Between two stages of a small servo, this wheel is driven by a steel pinion of 9 teeth (module 0.3, 20°, shift +0.5) 6.9 mm away, and must turn a second pinion, of 11 teeth, fixed above it on its own axis with 47 mN m at stall. Heights count from the wheel's underside: a fixed post 2.9 mm across comes up through its middle to 1.8 mm, the second pinion offers a round seat of 3.53 mm from 1.8 to 3.4 mm, and on the driving axis another gear, 5.8 mm across, begins at 1.05 mm. The wheel may float up by 0.15 mm. Tooth force is 9 N at most, with grease; 30,000 a year.

The other gear on the driving axis decides the shape. Its edge comes within 4 mm of this axis, so the wide rim has to end below 1.05 mm even when the wheel floats up. I make the rim 0.8 mm thick, which leaves 0.1 mm then. Above it only a hub of 5.4 mm continues, up to 3.4 mm.

Centres of 6.9 mm give 37 teeth, with a shift of -0.5 to suit the pinion and tips at 11.4 mm. Steel carries the 9 N on so narrow a face.

One reamed hole of 3.5 mm does two jobs. Its lower part clears the post by 0.3 mm all round, and its upper 1.6 mm grips the pinion's seat, nominally 0.03 mm tight. The press has to hold 47 / 1.75 = 27 N at the seat, and the hub's 0.95 mm wall backs it. Rim, hub and hole are turned in one holding, and the teeth are hobbed on the hole.

The model, in CadQuery:

```python
"""Second wheel. The second pinion is pressed into the top of its hub; the fixed post enters the same hole from below."""

from math import acos, cos, degrees, dist, pi, radians, sin, tan
import cadquery as cq

CHAMFER = 0.1
SECOND_WHEEL = dict(module=0.3, teeth=37, shift=-0.5, thinning=0.045, tip_d=11.4)
SECOND_WHEEL_FACE = 0.8
SECOND_SEAT_D = 3.5
SEAT_LEAD_IN = 0.15
SECOND_HUB_D, SECOND_HUB_H = 5.4, 3.4


def root_d(module, teeth, shift):
    return module * (teeth - 2.5 + 2 * shift)


def gear_outline(module, teeth, shift, thinning, tip_d, pressure_angle=20, root_fillet=0.35):
    """Involute spur gear with one tooth on +x."""
    pitch_r = module * teeth / 2
    angle = radians(pressure_angle)
    base_r, root_r, tip_r = pitch_r * cos(angle), root_d(module, teeth, shift) / 2, tip_d / 2
    thickness = module * (pi / 2 + 2 * shift * tan(angle)) - thinning

    def flank(r, side, tooth, aside=0):
        roll = acos(min(base_r / r, 1))
        half = thickness / (2 * pitch_r) + tan(angle) - angle - tan(roll) + roll + aside / r
        return polar(r, 360 * tooth / teeth + side * degrees(half))

    root_gap = dist(flank(root_r, 1, 0), flank(root_r, -1, 1))
    fillet_r = min(root_fillet * module, 0.44 * root_gap)
    bulge = fillet_r * (1 - cos(pi / 4))
    foot_r = max(base_r, root_r + fillet_r)
    middle_r = (foot_r + tip_r) / 2
    outline = cq.Workplane("XY").moveTo(*flank(root_r, -1, 0, fillet_r))
    for tooth in range(teeth):
        outline = outline.threePointArc(flank(root_r + bulge, -1, tooth, bulge), flank(root_r + fillet_r, -1, tooth))
        if foot_r == base_r:
            outline = outline.lineTo(*flank(base_r, -1, tooth))
        outline = (
            outline.threePointArc(flank(middle_r, -1, tooth), flank(tip_r, -1, tooth))
            .threePointArc(flank(tip_r, 0, tooth), flank(tip_r, 1, tooth))
            .threePointArc(flank(middle_r, 1, tooth), flank(foot_r, 1, tooth))
        )
        if foot_r == base_r:
            outline = outline.lineTo(*flank(root_r + fillet_r, 1, tooth))
        outline = outline.threePointArc(
            flank(root_r + bulge, 1, tooth, bulge), flank(root_r, 1, tooth, fillet_r)
        ).threePointArc(flank(root_r, 0, tooth + 0.5), flank(root_r, -1, tooth + 1, fillet_r))
    return outline.close()


def polar(r, angle):
    return r * cos(radians(angle)), r * sin(radians(angle))


hub = cq.Workplane("XY").circle(SECOND_HUB_D / 2).extrude(SECOND_HUB_H).faces(">Z").edges().chamfer(CHAMFER)

wheel = (
    gear_outline(**SECOND_WHEEL)
    .extrude(SECOND_WHEEL_FACE)
    .union(hub)
    .faces(">Z")
    .workplane(origin=(0, 0, 0))
    .hole(SECOND_SEAT_D)
    .faces(">Z")
    .edges(cq.selectors.RadiusNthSelector(0))
    .chamfer(SEAT_LEAD_IN)
)

result = wheel
```
